When a laden boat of 1,670 kg comes alongside a quay, something must take the knocks before its 3 mm aluminium deck edge does. Design that guard for the starboard side, welded along the edge from the stern to the centreline at the bow. There it meets its port twin; a separate 3 mm aluminium cap, welded on, closes its stern end. From the stern, the edge runs straight for 3,270 mm at 917.5 mm from the centreline. It then turns inward by 26° at 2,340 mm radius, 6° at 2,640 and 17° at 2,200, runs straight for 64 mm, and rounds the nose at 116 mm. From 4,600 mm forward the deck also dips by 4°, on a 1,500 mm radius. Expect salt water, ropes and hands. Ten a year.

A round tube, once capped at the stern, has no edge to cut a rope or a hand, and it stiffens the thin deck edge in every direction. I use 32 x 2 mm tube in 6063-T6, which welds to the deck and can be bent from stock.

The tube's axis lies level with the middle of the deck's thickness, so the deck edge meets it at its widest point, with a 0.15 mm gap for the weld. The axis therefore runs 16 mm outside the deck edge.

The long curves are gentle, at 1.5 m radius or more. The tightest bend is the nose, at 132 mm on the axis: four tube diameters, which a bender can manage. Where the foredeck dips, the path would twist in space. I build it there from pairs of tangent arcs, each lying in one plane, so the bender makes simple bends and turns the tube between them.

The model, in CadQuery:

```python
"""Starboard gunwale. x to port, y aft, z up; the origin is on the centreline, 1420 forward of the stern end and 1340 below the deck's top."""

import math
import cadquery as cq

sin, cos, tan = (lambda angle, f=f: f(math.radians(angle)) for f in (math.sin, math.cos, math.tan))
SEAM = 0.15
DECK_Z, DECK_T, DECK_ROLL_Y, DROOP, DROOP_R = 1340, 3, -3180, 4, 1500
SHEER_X, SHEER_ROLL_Y, SHEER_ROLLS, NOSE_FLAT = 917.5, -1850, [(2340, 26), (2640, 6), (2200, 17)], 64
STERN_Y = 1400
STERN_LIP = 20
RAIL_D, RAIL_WALL = 32, 2
RAIL_OUT = RAIL_D / 2 + SEAM  # from the sheer to the tube's centreline
RAIL_Z = DECK_Z - DECK_T / 2
NOSE_TURN = 90 - sum(angle for _, angle in SHEER_ROLLS)


def rolled(x, y, heading, radius, angle):
    """The plan position and heading after an arc; heading 0 is forward, 90 is to port."""
    after = heading + angle
    return x + radius * (cos(heading) - cos(after)), y - radius * (sin(after) - sin(heading)), after


def knot(x, y, heading):
    """The point at the deck's mid-thickness, and the tube's direction there."""
    z, slope = RAIL_Z, 0
    if y < DECK_ROLL_Y:
        slope = tan(DROOP)
        z -= slope * (DECK_ROLL_Y - y - (DROOP_R - DECK_T / 2) * tan(DROOP / 2))
    way = cq.Vector(sin(heading), -cos(heading), -slope * cos(heading))
    return cq.Vector(x, y, z), way.normalized()


def gunwale_path():
    """The tube follows the deck's edge, and dips with the foredeck in pairs of tangent arcs."""
    first, second, (bow_r, bow_angle) = SHEER_ROLLS
    dip_angle = math.degrees(245 / bow_r)
    at = (-SHEER_X - RAIL_OUT, SHEER_ROLL_Y, 0)
    knots = [knot(*at)]
    for radius, angle in (first, second, (bow_r, dip_angle), (bow_r, bow_angle - dip_angle)):
        at = rolled(*at, radius + RAIL_OUT, angle)
        knots.append(knot(*at))

    # the nose, stopping just short of the centreline
    x, y, heading = at
    x, y = x + NOSE_FLAT * sin(heading), y - NOSE_FLAT * cos(heading)
    nose_r = -x / sin(NOSE_TURN)
    short = math.degrees(0.1 / (nose_r - RAIL_OUT))
    end, _ = knot(*rolled(x, y, heading, nose_r, NOSE_TURN - short))

    path = [cq.Edge.makeLine(cq.Vector(-SHEER_X - RAIL_OUT, STERN_Y + STERN_LIP, RAIL_Z), knots[0][0])]

    def arc_to(point):
        path.append(cq.Edge.makeTangentArc(path[-1].endPoint(), path[-1].tangentAt(1), point))

    for k, ((a, u), (b, v)) in enumerate(zip(knots, knots[1:])):
        if k > 1:
            chord, ways = b - a, u + v
            along = chord.dot(ways)
            square = chord.dot(chord)
            reach = square / (along + math.sqrt(along**2 + (4 - ways.dot(ways)) * square))
            arc_to((a + b + (u - v) * reach) * 0.5)
        arc_to(b)
    start = path[-1].endPoint()
    path.append(cq.Edge.makeLine(start, start + path[-1].tangentAt(1) * NOSE_FLAT))
    arc_to(end)
    return cq.Workplane(obj=cq.Wire.assembleEdges(path))


result = (
    cq.Workplane("XZ", origin=(-SHEER_X - RAIL_OUT, STERN_Y + STERN_LIP, RAIL_Z))
    .circle(RAIL_D / 2)
    .circle(RAIL_D / 2 - RAIL_WALL)
    .sweep(gunwale_path(), transition="transformed")
)
```
